This part closes the underside of a fingertip in a powered therapy glove and passes the glove's pull to the finger when it opens the hand, about 2 N. Above it lies a flat cloth back, 2 mm thick and 26 mm wide with a half-round end, which stops 33 mm ahead of the last actuator clip; measure from that clip's middle and from the back's upper face. The fingertip inside is up to 22 mm wide and 19 mm deep, and has to slide lengthwise as it curls. The glove bends by up to 43° at 10 mm ahead of the clip and again 10 mm behind it. It is worn on bare skin, and 80,000 are needed a year.

A seam under the fingertip would press where the wearer grips, so I make the pad in one piece: 2 mm nylon-faced neoprene stretched over a last and set there by heat, since cold it would spring back flat. It gives at the two bends and lets the finger slide.

Inside it is 22 mm wide. The sides run straight down for 8 mm, then close in a half round of 11 mm radius, which gives the 19 mm depth. Seen from above, the end is a half circle of the same radius. With the cloth's thickness the outside is 26 mm wide and ends at 33 mm, flush with the back all round, so one butted zigzag seam can run up one side, round the tip and down the other.

The mouth is trimmed square 16 mm behind the clip. That carries the pad past the rear bend, so it holds the finger on both sides of it, and leaves the rest of the finger's underside open for putting on.

CAD program (FreeCAD, mm):

```python
"""Finger pad."""

import math

import FreeCAD as App
import Part
from FreeCAD import Vector

PITCH = 20
FOLD = 3
FOLDS = 4
COLLAR_LENGTH = PITCH - FOLDS * FOLD
CAP_LENGTH = 10
CLOTH = 2
FINGER_STALL = (8, 11)
STALL_PAST_CAP = 7
STALL_MOUTH = 16
CAP_FACE = PITCH - COLLAR_LENGTH / 2
STALL_LENGTH = CAP_FACE + CAP_LENGTH + STALL_PAST_CAP


def stall_last(stall, grow=0, behind=0):
    """A fingertip: flat under the cloth back, round at the pad, and ending in a half circle seen from above."""
    side, pad = stall
    centre = STALL_LENGTH - pad - CLOTH
    top, edge, low = -CLOTH - 0.01, pad + grow, -CLOTH - side
    bottom = Vector(centre, 0, low - edge)

    # Half the section, turned about the upright axis into the rounded end
    lines = Part.makePolygon([
        bottom,
        Vector(centre, 0, top),
        Vector(centre, edge, top),
        Vector(centre, edge, low),
    ])
    slant = edge * math.sqrt(0.5)
    arc = Part.Arc(Vector(centre, edge, low), Vector(centre, slant, low - slant), bottom)
    half = Part.Face(Part.Wire(lines.Edges + [arc.toShape()]))
    end = half.revolve(Vector(centre, 0, 0), Vector(0, 0, -1), 180)

    # The whole section, drawn straight back to the mouth
    lines = Part.makePolygon([
        Vector(centre, -edge, low),
        Vector(centre, -edge, top),
        Vector(centre, edge, top),
        Vector(centre, edge, low),
    ])
    arc = Part.Arc(Vector(centre, edge, low), bottom, Vector(centre, -edge, low))
    section = Part.Face(Part.Wire(lines.Edges + [arc.toShape()]))
    body = section.extrude(Vector(-centre - behind, 0, 0))

    return body.fuse(end).removeSplitter()


stall = FINGER_STALL
behind = STALL_MOUTH

tip = stall_last(stall, CLOTH, behind).cut(stall_last(stall, 0, behind + 1))

result = tip.removeSplitter()
Part.show(result)
```
